A pipette's display needs a clear cover that can be wiped with 70% ethanol and keeps liquid out. It shows through an opening in the black front panel: 33 mm high, 15.2 mm wide at the foot, 19 mm at the middle and top, with bowed sides and 1 mm corners. The panel's face follows the handle's curved skin and stands 0.3 mm above it; its back lies 1 mm below the skin. Behind the panel, the handle's wall has an opening 0.8 mm larger all round, and ends 2 mm below the skin. The display lies further in and doesn't touch. Fingers press on it now and then. 5,000 a year.

The cover must be clear, tough and curved like its surroundings. Polycarbonate, tinted so that the dark display's edges don't show, is moulded to that curve.

The visible pane is 0.08 mm smaller all round than the panel's opening and comes flush with the panel's face. Behind it a flange spreads 0.65 mm beyond the opening's outline. It bonds to the back of the panel, so a pressing finger meets the glue joint while the flange keeps the pane from coming out forwards. The flange fits the handle's larger opening with 0.15 mm to spare.

The flange is 0.9 mm thick and ends 1.9 mm below the skin, inside the wall's depth, so nothing stands out toward the display. The pane is 2.2 mm thick in all. Bonding, unlike snap hooks, leaves no lasting bending stress for the ethanol to work on.

CAD program (FreeCAD, mm):

```python
"""Window, drawn in its place on the pipette: the pipette's axis is at x = y = 0, z is the height above the tips' ends, and the front faces -Y."""

import math

import FreeCAD as App
import Part
from FreeCAD import Vector

HANDLE = [(143, 11.9, 11.9, 11.9, 2), (152, 12, 12.8, 12.5, 2.2), (160, 12.2, 14.3, 13.7, 2.5), (170, 12.8, 16.4, 15.6, 2.8), (180, 13.7, 18, 17.4, 3),
          (190, 14.6, 18.8, 18.7, 3), (200, 15.1, 19, 19.4, 3), (210, 15.2, 19, 19.6, 3), (220, 15.1, 18.8, 19.4, 3), (228, 14.8, 18.5, 18.9, 2.9),
          (235, 14.6, 18.3, 18.3, 2.7), (240, 14.7, 18.7, 18.2, 2.5), (244, 15.3, 19.8, 18.7, 2.3), (248, 16.4, 20.8, 19.7, 2.2), (253, 18.2, 21.5, 21, 2.1)]
WALL = 2
RECESS = 1
PROUD = 0.3
WINDOW_Z0, WINDOW_Z1, WINDOW_HALF = 181, 214, (7.6, 9.5, 9.5)  # half widths at the foot, middle and top
DISPLAY_Z = (WINDOW_Z0 + WINDOW_Z1) / 2


def spline(points, start, end):
    """The cubic spline through the points, one unit of parameter apart, with the given end derivatives."""
    last = len(points) - 1
    poles = [points[0], points[0] + start * (1 / 3)] + points[1:-1] + [points[-1] - end * (1 / 3), points[-1]]
    for _ in range(40):  # settles the inner poles until the curve meets every point
        for i in range(1, last):
            before, after = 3 if i == 1 else 2, 3 if i == last - 1 else 2
            poles[i + 1] = (points[i] * 12 - poles[i] * before - poles[i + 2] * after) * (1 / (12 - before - after))
    curve = Part.BSplineCurve()
    curve.buildFromPolesMultsKnots(poles, [4] + [1] * (last - 1) + [4], [float(k) for k in range(last + 1)], False, 3)
    return curve


def handle_section(row, inset, past):
    z, half, front, _, n = row
    a, b, lean = half - inset, front - inset + past, math.tan(math.radians(1.5))
    turns = [k * math.pi / 12 for k in range(13)]
    reach = [(abs(math.cos(t)) ** n + abs(math.sin(t)) ** n) ** (-1 / n) for t in turns]
    points = [Vector((a - lean * b * r * math.sin(t)) * r * math.cos(t), past - b * r * math.sin(t), z) for t, r in zip(turns, reach)]
    start, end = [Vector(-lean, -way, 0) * (b * math.pi / 12) for way in (1, -1)]
    return Part.Wire([spline(points, start, end).toShape(), Part.LineSegment(points[-1], points[0]).toShape()])


def handle_body(inset=0, past=0):
    """The handle's front half, solid, with its skin set in by inset; it reaches past the parting by past."""
    return Part.makeLoft([handle_section(row, inset, past) for row in HANDLE], True, False, False, 8)


def handle_room(inset=WALL):
    return handle_body(inset, 0.5)


def window(grow=0):
    """The window's outline, drawn out through the front."""
    edge = [(x + grow, z) for x, z in zip(WINDOW_HALF, (WINDOW_Z0 - grow, DISPLAY_Z, WINDOW_Z1 + grow))]
    right = [Vector(x, -5, z) for x, z in edge]
    left = [Vector(-x, -5, z) for x, z in edge]
    outline = Part.Wire([
        Part.Arc(*right).toShape(),
        Part.LineSegment(right[2], left[2]).toShape(),
        Part.Arc(*reversed(left)).toShape(),
        Part.LineSegment(left[0], right[0]).toShape(),
    ])
    prism = Part.Face(outline).extrude(Vector(0, -20, 0))
    corners = [e for e in prism.Edges if e.BoundBox.YLength > 19]
    return prism.makeFillet(1 + grow, corners)


pane = window(-0.08).common(handle_body(-PROUD))
pane = pane.fuse(window(0.65).common(handle_room(RECESS)))  # flange, bonded to the back of the panel
pane = pane.cut(handle_room(WALL - 0.1)).removeSplitter()

result = pane
Part.show(result)
```
